We need the fixed axle of a hub-motor wheel, held at one end only; 2,000 a year. Datum: wheel axis, z = 0 at the tyre's middle, z outward, x up.

- Seat in the body: a 16 mm round groove from z = -96 to -44, whose outer end locates the axle. A clamp plate presses down at x = 6, from z = -80 to -44.
- Body wall: a 19 mm hole at about z = -38.
- 6003 bearing (17 mm bore) from z = -27 to -17, located both ways, with a 17 mm DIN 471 circlip inboard.
- Stator hub: 17 mm bore, from z = -4 to 9, with a 5 x 5 x 10 mm key.
- 6001 bearing (12 mm bore) from z = 12 to 20. It slides, against a wave washer 0.8 mm high.
- Three 2 mm wires and one of 2.4 mm leave the motor between z = -14 and -5 and must reach the inside of the body.

Loads: 500 N upward at z = 0, and 13 Nm of motor torque.

Bending is worst at the clamp's edge: 500 N x 44 mm = 22 Nm. The section there, 16 mm with an 8 mm bore and the flat, has about 310 mm³, so 71 MPa. C45 steel carries that easily. The part is turned from both ends, and its bearing and stator seats are ground.

A 21 mm collar from z = -17 to -4 stops the big bearing on one side and the stator hub on the other. The wires drop through a slot in this collar, 8 x 9 mm, where the metal is thickest, and run inward through the bore. Even the bore's drill point ends at z = -3.5, short of the key, so the key's seat stays solid.

At z = -44 the diameter steps from 17 to 16 mm, and this shoulder stops on the body's seat. The flat, 6 mm above the axis, lets the clamp hold the torque by shape and sets the wire slot upward. The 12 mm tip is 0.01 mm under size so that its bearing can slide.

The model, in CadQuery:

```python
"""Axle."""

import math
import cadquery as cq

TRACK = 300
SEAT_L, SEAT_X = 36, 88
BEAM_L = 2 * SEAT_X + SEAT_L
HUB_PRESS = 0.03
INNER_PRESS = 0.01
CLAMP_PLAY = 0.04
TIP_PLAY = 0.01
BIG_BEARING, BIG_Z = (17, 22.8, 35, 10), -27  # 6003: bore, inner ring, outside, width
SMALL_BEARING, SMALL_Z = (12, 17.1, 28, 8), 12  # 6001
AXLE_D, AXLE_FLAT, AXLE_BORE, COLLAR_D, SEAT_D = 16, 6, 8, 21, 17
AXLE_STEP_Z = (BEAM_L - TRACK) / 2
AXLE_END_Z = AXLE_STEP_Z - SEAT_L - 2
COLLAR_Z, CARRIER_Z, CARRIER_H, WAVE_T = BIG_Z + BIG_BEARING[3], -4, 13, 0.8
SHOULDER_Z = SMALL_Z - WAVE_T  # the wave washer lies between this shoulder and the 6001, and preloads both bearings
CLIP_GROOVE_D, CLIP_GROOVE_W, CLIP_GROOVE_Z = 16.2, 1.1, BIG_Z  # DIN 471 for 17
WIRE_SLOT_Z = -9.5
WIRE_SLOT_L = 9
WIRE_SLOT_W = 8
KEY, KEY_L, KEY_SUNK = 5, 10, 3  # DIN 6885


def tan(degrees):
    return math.tan(math.radians(degrees))


def half_section(points):
    """A profile of (radius, z) to be revolved about Z."""
    return cq.Workplane("XZ").polyline(points).close()


SMALL_END = SMALL_Z + SMALL_BEARING[3]
AXLE_TIP_Z, KEY_Z = SMALL_END + 0.5, CARRIER_Z + CARRIER_H / 2
AXLE_BORE_END = WIRE_SLOT_Z + WIRE_SLOT_L / 2


def axle_points():
    """The axle's outside, from its clamped end to its tip."""
    a, big, collar, seat, small, c = (AXLE_D - CLAMP_PLAY) / 2, (BIG_BEARING[0] + INNER_PRESS) / 2, COLLAR_D / 2, (SEAT_D + HUB_PRESS) / 2, (SMALL_BEARING[0] - TIP_PLAY) / 2, 0.5
    return [(a - c, AXLE_END_Z), (a, AXLE_END_Z + c), (a, AXLE_STEP_Z), (big - 0.2, AXLE_STEP_Z), (big, AXLE_STEP_Z + 0.8), (big, COLLAR_Z), (collar, COLLAR_Z), (collar, CARRIER_Z),
            (seat, CARRIER_Z), (seat, SHOULDER_Z - 1), (seat - 0.3, SHOULDER_Z), (small, SHOULDER_Z), (small, AXLE_TIP_Z - c), (small - c, AXLE_TIP_Z)]


bore, groove = AXLE_BORE / 2, CLIP_GROOVE_Z - CLIP_GROOVE_W
part = half_section(
    [*axle_points(), (0, AXLE_TIP_Z), (0, AXLE_BORE_END + bore * tan(20)), (bore, AXLE_BORE_END), (bore, AXLE_END_Z + 0.8), (bore + 0.8, AXLE_END_Z)]
).revolve(360, (0, 0, 0), (0, 1, 0))
part = part.cut(
    half_section(
        [(CLIP_GROOVE_D / 2, groove), (COLLAR_D, groove), (COLLAR_D, CLIP_GROOVE_Z), (CLIP_GROOVE_D / 2, CLIP_GROOVE_Z)]
    ).revolve(360, (0, 0, 0), (0, 1, 0))
)
part = part.cut(
    cq.Workplane("XY", origin=(AXLE_FLAT, 0, AXLE_END_Z))
    .box(AXLE_D, AXLE_D, AXLE_STEP_Z - AXLE_END_Z, centered=(False, True, False))
)
for floor, z, length, width in ((0, WIRE_SLOT_Z, WIRE_SLOT_L, WIRE_SLOT_W), (SEAT_D / 2 - KEY_SUNK, KEY_Z, KEY_L, KEY)):
    part = part.cut(cq.Workplane("YZ", origin=(floor, 0, z)).slot2D(length, width, 90).extrude(COLLAR_D))

result = part
```
